Design the part that carries one runner of a quartz wafer boat on a lifting platform.

Heights are from the platform's top, widths from its centreline, lengths from its middle.
- Runner: 8 mm wide, 254 mm long, ends fully rounded, centred 25 mm out. The part must stop it moving outward and endways; inward movement is stopped at the opposite runner.
- The runner must lie at least 9 mm up, so that the platform stays under the furnace tube's floor.
- Nothing may reach more than 37.5 mm out, where the tube's slot ends, nor more than 18 mm up.
- Lowered, the platform sinks 4 mm below the parked boat and withdraws endways. Whatever holds the runner must then pass at least 1 mm below it.
- The platform is 6.35 mm thick and has 6-32 threads 25 mm out, at 40 and 120 mm each side of the middle.
- Load 30 N. The boat may be at 100 °C, and no metal may touch it.
- 120 a year.

Quartz at 100 °C and the ban on metal point to PEEK, milled from annealed plate. At this number a mould would not pay, and the seat can be recut for another boat.

The part is a bar 268 x 12.7 x 12.7 mm. The runner lies in a seat cut 2.5 mm deep, so 10.2 mm above the platform. The lip left standing passes 1.5 mm under the parked boat.

The seat is 258 mm long, 2 mm more than the runner at each end. The outer lip stands 0.2 mm off the runner. The inner side is open, since the boat is held there by its other runner, and the cutter can enter from that side. Corners of 3.5 mm radius suit the cutter and clear the rounded runner.

The threads lie right under the runner, so the four screws are sunk. Their heads sit on 4 mm of PEEK, and a 3.5 mm cap head then ends 2.7 mm below the quartz.

The model, in OpenSCAD:

```openscad
// Boat support. A runner of the boat lies in the seat, above the screw heads; a lip holds it outside and at both ends.
// Origin on the platform's top, at the middle of the screw row, 25 mm out from the platform's centreline; +Y points outward.

$fn = 96;

CLEAR_D = 3.8;
COUNTERBORE = 6.2;
SUPPORT_L = 268;
SUPPORT_W = 12.7;
SUPPORT_H = 12.7;
SUPPORT_FOOT = 4;
SUPPORT_INSET = 5;
SUPPORT_PITCH = 80;
SUPPORT_HOLES = 4;
SEAT_L = 258;
SEAT_W = 9.2;
SEAT_R = 3.5;
LIP_H = 2.5;  // of the 4 that the platform sinks below the parked boat, this leaves 1.5 for the lips to pass under it
SUPPORT_ROW = [for (n = [0 : SUPPORT_HOLES - 1]) [(n - (SUPPORT_HOLES - 1) / 2) * SUPPORT_PITCH, 0]];
eps = 0.01;

module rounded_rectangle(length, width, r) {
    offset(r = r)
        square([length - 2 * r, width - 2 * r], center = true);
}

module screw_hole() {
    translate([0, 0, -eps])
        cylinder(d = CLEAR_D, h = SUPPORT_H + 2 * eps);
    translate([0, 0, SUPPORT_FOOT])
        cylinder(d = COUNTERBORE, h = SUPPORT_H - SUPPORT_FOOT + eps);
}

module support() {
    difference() {
        translate([-SUPPORT_L / 2, -SUPPORT_INSET, 0])
            cube([SUPPORT_L, SUPPORT_W, SUPPORT_H]);
        translate([0, -SUPPORT_INSET, SUPPORT_H - LIP_H])
            linear_extrude(height = LIP_H + eps)
                rounded_rectangle(SEAT_L, 2 * SEAT_W, SEAT_R);
        for (p = SUPPORT_ROW)
            translate(p)
                screw_hole();
    }
}

support();
```
